Each atomizer has eight insulating arms that hold a charging needle out in the air beside the spray; that makes 2,400 a year. Zero is the root face, z runs to the tip.

The arm stands on an acetal boss 26 mm across, with a socket 16 mm wide and 21 mm deep. It must house, in line:
- a brass plug, 9.58 mm across, from z -20 to -16
- a spring, then a resistor 8 mm across, from z -11 to 111
- a steel needle holder: an 8 mm head at z 111 to 112.95, tapering like a 118° drill point to z 113.8, then a nose of 5.08 mm to z 117 and 4.9 mm to z 122, with an O-ring at 119.5
- a 2 mm needle from z 122, its point at 133, changed from the front

Inside is 80 kV; outside are paint mist, solvent and hands. The worst push is 150 N sideways at z 112. Paint must not reach the resistor.

The push decides the material. At the spigot, 16 mm across once welded, with its bore it gives 150 × 112 / 352 = 48 MPa, if the boss face gives no help. Acetal, yielding at about 65 MPa, holds; PTFE would not. It also spin-welds to the boss. I turn the spigot to 16.6 mm, 0.3 mm larger all round than its socket: at the socket's own 16 mm the weld would have nothing to melt. Its chamfered end, 14.6 mm across, starts it in the socket. The weld itself is to be tested.

I turn the arm from bar and drill it from the root: 9.5 mm to z 112.5, then 5 mm for the holder's nose, which grips there and seals with its O-ring. From the tip, a 2.05 mm hole lets the needle in. A moulding this thick could hide voids, where 80 kV would break through.

The body is 19 mm across, which leaves 4.75 mm of wall round the resistor. Towards the root it flares to 26 mm over 36 mm, which keeps the stress there under 20 MPa. The nose is a smooth ogive down to 3.6 mm, with little surface near the needle for paint to settle on.

CAD program (FreeCAD, mm):

```python
"""Finger."""

import math

import FreeCAD as App
import Part
from FreeCAD import Vector

CLOSE = 0.05
POINT = 0.5 / math.tan(math.radians(59))  # length of a drill's point, in diameters
ROOT_D, FINGER_D, FINGER_L, FLARE_L, FLARE_R, OGIVE_L, OGIVE_R, TIP_D = 26, 19, 130, 36, 187, 18, 26, 3.6
FINGER_SPIGOT_D = 16.6  # before welding: the spin weld melts 0.3 mm away all round, down to the socket's 16 mm
FINGER_SPIGOT = 20
FINGER_SPIGOT_CHAMFER = 1
FINGER_BORE = 9.5
FINGER_PLUG_L = 4
FINGER_PLUG_CUP = 1
NEEDLE_HEAD = 1.5
NEEDLE_NECK_D = 5
NEEDLE_SEAT = 122
NEEDLE_D = 2
RESISTOR_L = 122
CONTACT_SPRING_FITTED = 6
UP, DOWN = Vector(0, 0, 1), Vector(0, 0, -1)


def radius_arc(a, b, radius):
    """The arc from a up to b. It bulges outward, or inward if the radius is negative."""
    chord = b - a
    sagitta = radius - math.copysign(math.sqrt(radius**2 - (chord.Length / 2) ** 2), radius)
    middle = (a + b) * 0.5 + Vector(chord.z, 0, -chord.x) * (sagitta / chord.Length)
    return Part.Arc(a, middle, b).toShape()


def half_section(corners):
    """The face of a turned piece. Its corners (r, z, arc) run from the axis outward, up the outside and back to the axis."""
    edges = []
    for before, corner in zip(corners[-1:] + corners[:-1], corners):
        a, b = Vector(before[0], 0, before[1]), Vector(corner[0], 0, corner[1])
        edges.append(radius_arc(a, b, corner[2]) if corner[2] else Part.LineSegment(a, b).toShape())
    return Part.Face(Part.Wire(edges))


def drilled(at, along, d, depth):
    """What a drill takes away."""
    r = d / 2
    steps = [(0, 0), (r, 0), (r, depth), (0, depth + d * POINT), (0, 0)]
    profile = Part.Face(Part.makePolygon([Vector(x, 0, z) for x, z in steps]))
    cutter = profile.revolve(Vector(0, 0, 0), UP, 360)
    cutter.Placement = App.Placement(at, App.Rotation(UP, along))
    return cutter


FINGER_SPRING_Z = FINGER_PLUG_L - FINGER_PLUG_CUP - FINGER_SPIGOT
RESISTOR_Z = FINGER_SPRING_Z + CONTACT_SPRING_FITTED
HOLDER_HEAD_Z = RESISTOR_Z + RESISTOR_L
FINGER_BORE_END = HOLDER_HEAD_Z + NEEDLE_HEAD
FINGER_SECTION = [
    (0, -FINGER_SPIGOT, 0),
    (FINGER_SPIGOT_D / 2 - FINGER_SPIGOT_CHAMFER, -FINGER_SPIGOT, 0),
    (FINGER_SPIGOT_D / 2, -FINGER_SPIGOT + FINGER_SPIGOT_CHAMFER, 0),
    (FINGER_SPIGOT_D / 2, 0, 0),
    (ROOT_D / 2, 0, 0),
    (FINGER_D / 2, FLARE_L, -FLARE_R),
    (FINGER_D / 2, FINGER_L - OGIVE_L, 0),
    (TIP_D / 2, FINGER_L, OGIVE_R),
    (0, FINGER_L, 0),
]
FINGER_HOLES = [
    (Vector(0, 0, -FINGER_SPIGOT), UP, FINGER_BORE, FINGER_SPIGOT + FINGER_BORE_END),
    (Vector(0, 0, FINGER_BORE_END), UP, NEEDLE_NECK_D, NEEDLE_SEAT - FINGER_BORE_END + 0.5),
    (Vector(0, 0, FINGER_L), DOWN, NEEDLE_D + CLOSE, FINGER_L - NEEDLE_SEAT),
]

finger = half_section(FINGER_SECTION).revolve(Vector(0, 0, 0), UP, 360)
for hole in FINGER_HOLES:
    finger = finger.cut(drilled(*hole))

result = finger
Part.show(result)
```
